Top plate of a welded support that carries a robot arm on a lift column. Datum: the arm's upright axis on the plate's top face, x sideways, y toward the lift.

1. The arm's foot is 204 mm across. Four M10 × 25 bolts come from above on a 180 mm circle, at 0°, 90°, 180° and 270° from x; 15 mm of each is taken up by foot and washer.
2. Two 6 mm dowels locate the foot on a 192 mm circle, at 45° and 225°.
3. A back plate is welded on at y = 320. Below the front edge a front plate 36 mm high is welded on, from y = −120 to −110.
4. Below, four ribs 10 mm thick and 36 mm high are welded on at x = ±45 and ±120. Above, two gussets 30 mm thick stand at x = ±120, from y = 40 to the back. Fillets are 7 mm.
5. Load: 450 N down, with a tilting moment of 275 N m, 459 N m at peak.
6. Indoors, damp. 1000 a year.

The ribs and gussets give the support its stiffness; this plate ties them together and holds the bolts. S235 welds readily, and stress is low.

At 10 mm thick the plate gives each M10 bolt a full diameter of thread, and the 25 mm bolts end flush with its underside. The worst bolt takes about 459 / (2 × 0.09) = 2.6 kN from the moment. All holes miss the ribs.

The plate is 300 mm wide. The gussets' outer faces lie at x = ±135, which leaves 15 mm for a 7 mm fillet. Its front edge, at y = −120, is 18 mm beyond the foot.

The outline is laser cut. Welding would pull finished threads and dowel holes out of place, so the four threads and two reamed holes are made after it. The corners stay square and the plate needs no bends.

CAD program (OpenSCAD, mm):

```openscad
// Shelf. Welded up with its front, ribs, gussets and back plate, it tilts 0.4 mrad under the stretched arm and its load.
//
// The origin lies on the arm's upright axis, 46 mm below the plate's top face.

$fn = 96;

BASE_R = 102;
BASE_BOLTS = 90;
BASE_TURN = 135;
SHELF_X = [-150, 150];
SHELF_Y = [-120, 320];
SHELF_HEIGHT = 46;
SHELF_T = 10;
SHELF_UNDER = SHELF_HEIGHT - SHELF_T;
BOLT_D = 10;  // M10 thread at its major diameter
DOWEL_D = 6;  // reamed
eps = 0.5;

// Places on a circle.
module around(r, angles) {
    for (a = angles)
        rotate([0, 0, a]) translate([r, 0]) children();
}

module base_bolts() {
    around(BASE_BOLTS, [45 : 90 : 315]) circle(d = BOLT_D);
}

module base_dowels() {
    around(BASE_R - 6, [90, 270]) circle(d = DOWEL_D);
}

module shelf_holes() {
    translate([0, 0, SHELF_UNDER - eps])
        rotate([0, 0, BASE_TURN])
            linear_extrude(SHELF_T + 2 * eps) {
                base_bolts();
                base_dowels();
            }
}

module shelf_outline() {
    translate([SHELF_X[0], SHELF_Y[0]])
        square([SHELF_X[1] - SHELF_X[0], SHELF_Y[1] - SHELF_Y[0]]);
}

module shelf() {
    difference() {
        translate([0, 0, SHELF_UNDER]) linear_extrude(SHELF_T) shelf_outline();
        shelf_holes();
    }
}

shelf();
```
